Lint and rain get into a hip pod through the slot in which its arm swings. Close the way from that slot to the greased cam above the arm.

Heights count from the pod's back. In plan, the origin is the hip axis and x points away from the slot's middle. The arm's top is at 8.7 mm and the cam's underside at 10.5 mm. Between them turns a round hub neck, 34.8 mm across. The arm and cam are already in place when this piece goes in.

Two bosses with tops at 9.1 mm take 2.5 mm screws at (6, 34) and (6, -34). Two 8 mm polyurethane bumpers stand loose-topped at (-2, 34) and (-2, -37), up to 9 mm high, and must not climb out. Their cups, and a rib from each boss toward the arm's hub, are 9.1 mm high and shut the slot's ends under this piece, but for 0.5 mm beside the hub at y > 0 and 3.6 mm at y < 0. Under the hub, 0.7 mm is open above the pod's floor. The pod's cover has an inner radius of 42 mm and its lower edge at 11 mm. Beyond the slot's ends the pod's own wall rises to 13 mm, with an inner radius of 40 mm or more.

The piece carries no load. Two per product makes 10,000 a year.

Only 1.8 mm lies between arm and cam. A roof 1 mm thick, seated at 9.1 mm, leaves 0.4 mm on each side.

As the hub is already there, a closed ring can't be fitted. The roof is a horseshoe instead: a 36 mm slot, open on the side away from the arm, slides round the neck and leaves 0.6 mm. The cups and ribs below part that open side from the arm's slot, but for the gaps beside and under the hub. Those of 0.5 and 0.7 mm are about as narrow as the one round the neck. Through the 3.6 mm gap lint and rain can still reach the cam, so the way is not yet closed. Nothing rigid can fill it, as the arm swings in there: the pod's rib at y < 0 needs a soft flap that touches the hub and gives way to the arm. The roof's underside is 0.1 mm above the bumpers, so they stay down.

The outline is a 41.4 mm radius trimmed to 78 mm wide, to fit inside the pod's wall. On the slot side a 1 mm rim rises to 13 mm, 2 mm past the cover's lower edge and just inside it, so water and grit have to turn a corner. At the slot's two ends, where the trimmed sides run straight, the gap to the cover widens to about 3 mm; the corner is still there, but keeps out less.

Polypropylene suits a thin, unloaded part that meets grease and water. It is moulded with drafted edges, and two 2.8 mm holes take the screws. The shape is the same on both sides of its middle line, so it fits either hip.

CAD program (FreeCAD, mm):

```python
"""Shroud. Roofs the arm's slot as far as the hub's neck, under the cam, and its rim laps into the cover. It also keeps the bumpers in their cups.
z = 0 is the roof's underside, 9.1 above the pod's back."""

import math

import FreeCAD as App
import Part
from FreeCAD import Vector

AXIS_Z = 13
TAPPING_CLEAR = 2.8
SHROUD_Z = 9.1
SHROUD_T = 1
SHROUD_GAP = 0.5
SHROUD_R, SHROUD_WIDTH, SHROUD_BACK, SHROUD_CORNER = 41.4, 78, 11, 5
SHROUD_SCREWS = [(6, 34), (6, -34)]
HUB_NECK = 35
TAPER = math.tan(math.radians(1))


def line(a, b):
    return Part.LineSegment(a, b).toShape()


def arc(a, b, c):
    return Part.Arc(a, b, c).toShape()


def back_outline(z, grow):
    """The straight sides and the rounded back corners; the left end lies beyond the circle."""
    left = -2 * SHROUD_R
    x = SHROUD_BACK + grow
    y = SHROUD_WIDTH / 2 + grow
    r = SHROUD_CORNER + grow
    m = r * (1 - math.sqrt(0.5))
    a, b = Vector(left, -y, z), Vector(x - r, -y, z)
    c, d = Vector(x, -y + r, z), Vector(x, y - r, z)
    e, f = Vector(x - r, y, z), Vector(left, y, z)
    return Part.Wire([
        line(a, b),
        arc(b, Vector(x - m, -y + m, z), c),
        line(c, d),
        arc(d, Vector(x - m, y - m, z), e),
        line(e, f),
        line(f, a),
    ])


def rim_outline(z, grow):
    """The room inside the rim, and all of the side where x > 0."""
    r = SHROUD_R - SHROUD_T + grow
    y = SHROUD_WIDTH / 2 - SHROUD_T + grow
    x = -math.sqrt(r**2 - y**2)
    far = SHROUD_R + grow
    a, b = Vector(x, y, z), Vector(x, -y, z)
    c, d = Vector(-grow, -y, z), Vector(-grow, -far, z)
    e, f = Vector(far, -far, z), Vector(far, far, z)
    g, h = Vector(-grow, far, z), Vector(-grow, y, z)
    return Part.Wire([
        arc(a, Vector(-r, 0, z), b),
        line(b, c),
        line(c, d),
        line(d, e),
        line(e, f),
        line(f, g),
        line(g, h),
        line(h, a),
    ])


def neck_outline(z, grow):
    """The slot round the hub's neck, open to the back."""
    r = HUB_NECK / 2 + SHROUD_GAP + grow
    a, b = Vector(0, r, z), Vector(0, -r, z)
    c, d = Vector(SHROUD_R, -r, z), Vector(SHROUD_R, r, z)
    return Part.Wire([arc(a, Vector(-r, 0, z), b), line(b, c), line(c, d), line(d, a)])


height = AXIS_Z - SHROUD_Z
inset = height * TAPER
body = Part.makeCone(SHROUD_R, SHROUD_R - inset, height)
body = body.common(Part.makeLoft([back_outline(0, 0), back_outline(height, -inset)], True, True))

# the rim stands on the slot's side only, where x < 0
grow = AXIS_Z * TAPER
body = body.cut(Part.makeLoft([rim_outline(SHROUD_T, 0), rim_outline(SHROUD_T + AXIS_Z, grow)], True, True))

body = body.cut(Part.makeLoft([neck_outline(0, 0), neck_outline(AXIS_Z, grow)], True, True))
for x, y in SHROUD_SCREWS:
    body = body.cut(Part.makeCone(TAPPING_CLEAR / 2, TAPPING_CLEAR / 2 + grow, AXIS_Z, Vector(x, y, 0)))

result = body
Part.show(result)
```
